This piece joins a folding rotor arm to a drone's body. Datum: the craft's axis, on the lower centre plate's top face; x runs outward, y counter-clockwise from above.

- The upper plate lies at z = 20. Both plates end at x = 120 and take M3 bolts at x = 108, y = ±14. The lower one has a 4.2 mm rim notch ending round x = 116.
- The cage roof lies at z = -13, with an M3 hole at x = 158.
- The arm's 36 x 15 butt face centres on x = 190, z = 16.5, pitched up 7° and rolled 3°, +y side high. Its 22 mm knuckle folds 90° down on a 3 mm pin, 4 below centre.
- A 3 mm thick latch, bore 11.3, swings 40° on top, 12 inboard of the butt. It opens counter-clockwise from above. Its round head, radius 14, centres 19 from the pivot, 7.5° from outward toward +y when shut.
- Two 3 mm wires and one of 2.2 pass through, with 11 mm of slack.

Thrust is 25 N, 215 beyond the fold. Fifteen a year.

The twisted butt face, the wire room and the hinge all sit in one piece, and fifteen a year won't pay for a mould. I print it in PA12 as a hollow beam with 2.5 mm walls, and ream both hinge eyes in line.

Thrust levers the root about its inner bolts: 25 N × 295 / 50 = 148 N at the roof. A foot there takes an M3 bolt. Solid 8 mm bosses carry the clamping of the two inner bolts, so the walls aren't crushed. A 3.8 mm peg slides into the plate's notch.

The butt face stands mostly above the pin, so thrust closes the joint. Below it, a chin 9 mm under the pin stops the folded arm. Two flared slots, 8 x 5.2 mm, lead the wires past the latch screw, and a hatch below leaves room for their slack. The latch turns on an 11 mm boss, and a small post stops it when open.

The model, in CadQuery:

```python
"""Arm root CCW."""

import math
import cadquery as cq

CLEAR = {2: 2.2, 2.5: 2.7, 3: 3.2}
PILOT = {2.9: 2.3, 3.5: 2.8}  # for thread-forming screws in nylon
WAVE_GAP = 0.6
CHAMFER = 0.5
FRAME_R = 120
FRAME_Z = 495
FRAME_GAP = 20
BOARD_T = 1.6
ROOT_BOLTS = [(108, -14), (108, 14)]
PEG_R = 116
PEG_D = 3.8
FOLD_R, FOLD_Z, DIHEDRAL, TWIST = 190, 511.5, 7, 3
FOLD_W = 36
FOLD_H = 15
FOLD_PIN_Z, FOLD_PIN_D, KNUCKLE_R, KNUCKLE_W, FOLD_PLAY = -4, 3, 3.5, 22, 0.4
CHIN_L = 12
CHIN_W = 16
CHIN_H = 5.5
ROOT_ROWS = [(93, 42), (FRAME_R, 46)]  # radius, width
HATCH_R, HATCH = 135, (24, 22)  # under the wires' slack
ROOT_NECK, ROOT_WALL, EDGE_R = (-30, 39, 17), 2.5, 1.5
BOSS_D = 8
FOOT_R, FOOT_L, FOOT_W, FOOT_SEAT = 158, 16, 20, 18
WIRE_SLOT = (8, 5.2)
WIRE_SLOT_AT = (8, 2.4)
WIRE_FLARE = 0.8
LATCH_X = -12
LATCH_T = 3
LATCH_SWING = 40
STUD_D = 11
LATCH_HEAD = 14
LATCH_HEAD_AT = (19, 7.5)
LATCH_POST_D = 4
CAGE_T = 3
FLOOR_Z = 330
CAGE_H = 146
BAY_Z = FLOOR_Z + CAGE_T
ROOF_Z = BAY_Z + CAGE_H


def polar(r, angle, centre=(0, 0)):
    return centre[0] + r * math.cos(math.radians(angle)), centre[1] + r * math.sin(math.radians(angle))


def discs(d, z0, z1, places=((0, 0),)):
    """Upright bosses or holes."""
    return cq.Workplane(origin=(0, 0, z0)).pushPoints(places).circle(d / 2).extrude(z1 - z0)


def cross_pin(r, length):
    """A cylinder along the fold's pin."""
    return cq.Workplane("XZ", origin=(0, 0, FOLD_PIN_Z)).circle(r).extrude(length / 2, both=True)


def beam(rows, radius):
    """A ruled loft through rounded rectangles: (place, width, height)."""
    sections = []
    for place, w, h in rows:
        section = cq.Workplane("YZ").rect(w, h).val()
        sections.append(section.fillet2D(radius, section.Vertices()).moved(place))
    return cq.Solid.makeLoft(sections, True)


def arm_frame(twist, below=0):
    """The arm's axes at the fold, seen from the height given."""
    return (
        cq.Location((FOLD_R, 0, FOLD_Z - below))
        * cq.Location((0, 0, 0), (0, 1, 0), -DIHEDRAL)
        * cq.Location((0, 0, 0), (1, 0, 0), twist)
    )


def wire_slots(fold, end):
    """Two ways for the wires, from flared mouths in the butt face to x = end. Their floors run out on the round knuckle."""
    (w, h), (y, z) = WIRE_SLOT, WIRE_SLOT_AT
    slots = []
    for s in (-1, 1):
        mouth = (fold * cq.Location((0, s * y, z + WIRE_FLARE / 2)), w + 2 * WIRE_FLARE, h + WIRE_FLARE)
        slots.append(beam([mouth] + [(fold * cq.Location((x, s * y, z)), w, h) for x in (end / 4, end)], EDGE_R))
    return slots


twist = TWIST

fold, foot_z = arm_frame(twist, FRAME_Z), ROOF_Z + CAGE_T - FRAME_Z
neck_x, neck_w, neck_h = ROOT_NECK
inner = [(cq.Location((x, 0, FRAME_GAP / 2)), w, FRAME_GAP) for x, w in ROOT_ROWS]
inner.append((fold * cq.Location((neck_x, 0, (FOLD_H - neck_h) / 2)), neck_w, neck_h))
room = [
    (place, w - 2 * ROOT_WALL, h - 2 * ROOT_WALL)
    for place, w, h in inner + [(fold * cq.Location((LATCH_X - 6, 0, 0)), FOLD_W, FOLD_H)]
]

root = cq.Workplane(obj=beam(inner + [(fold, FOLD_W, FOLD_H)], EDGE_R))
root = root.faces("<X").edges().chamfer(CHAMFER)

foot = (
    cq.Sketch()
    .rect(FOOT_L, FOOT_W)
    .vertices()
    .fillet(2)
    .reset()
    .rarray(6, FOOT_W, 2, 2)  # ribs on the foot
    .rect(3, 4, mode="s")
    .reset()
    .rarray(FOOT_L, 6, 2, 2)
    .rect(4, 3, mode="s")
    .reset()
)
root = root.union(cq.Workplane(origin=(FOOT_R, 0, foot_z)).placeSketch(foot).extrude(FRAME_GAP / 2 - foot_z))

chin = (  # the chin
    cq.Workplane("XZ")
    .polyline([
        (-KNUCKLE_R, 0),
        (-CHIN_L, 0),
        (-CHIN_L, -FOLD_H / 2),
        (-2 * KNUCKLE_R, -FOLD_H / 2 - CHIN_H),
        (-KNUCKLE_R, -FOLD_H / 2 - CHIN_H),
    ])
    .close()
    .extrude(CHIN_W / 2, both=True)
)
root = root.union(chin.val().moved(fold))

root = root.cut(beam(room, EDGE_R))
hatch = cq.Workplane(origin=(HATCH_R, 0, 0)).rect(*HATCH).extrude(FRAME_GAP / 2).edges("|Z").fillet(6)
root = root.cut(hatch)
for slot in wire_slots(fold, LATCH_X - 8):
    root = root.cut(slot)

root = (
    root.union(discs(BOSS_D, 0, FRAME_GAP, ROOT_BOLTS))
    .union(discs(BOSS_D, 0, FOOT_SEAT, [(FOOT_R, 0)]))
    .union(discs(PEG_D, 0.2 - BOARD_T, 0, [(PEG_R, 0)]))
    .cut(discs(CLEAR[3] + 0.1, foot_z, FRAME_GAP, ROOT_BOLTS + [(FOOT_R, 0)]))
    .cut(discs(BOSS_D - 2, FOOT_SEAT, FRAME_GAP + 3, [(FOOT_R, 0)]))
)

# the arm's underside swings into this notch and stops on the chin
notch = cq.Workplane(origin=(0, 0, FOLD_PIN_Z - FOLD_H)).box(
    2 * KNUCKLE_R, 2 * FOLD_W, FOLD_H, centered=(True, True, False)
)
root = (
    root.cut(notch.val().moved(fold))
    .union(cross_pin(KNUCKLE_R, FOLD_W).val().moved(fold))
    .cut(cross_pin(KNUCKLE_R + FOLD_PLAY, KNUCKLE_W + 2 * FOLD_PLAY).val().moved(fold))
    .cut(cross_pin(FOLD_PIN_D / 2, 2 * FOLD_W).val().moved(fold))
)

latch = fold * cq.Location((LATCH_X, 0, FOLD_H / 2))
post_at = polar(
    LATCH_HEAD + LATCH_POST_D / 2, 180, polar(LATCH_HEAD_AT[0], LATCH_HEAD_AT[1] + LATCH_SWING)
)
root = (
    root.union(discs(STUD_D, -1, LATCH_T + WAVE_GAP).val().moved(latch))  # the latch turns on this boss
    .cut(discs(PILOT[2.9], -6.5, LATCH_T + WAVE_GAP).val().moved(latch))
    .union(discs(LATCH_POST_D, -1, LATCH_T, [post_at]).val().moved(latch))  # stops the open latch
)

result = root
```
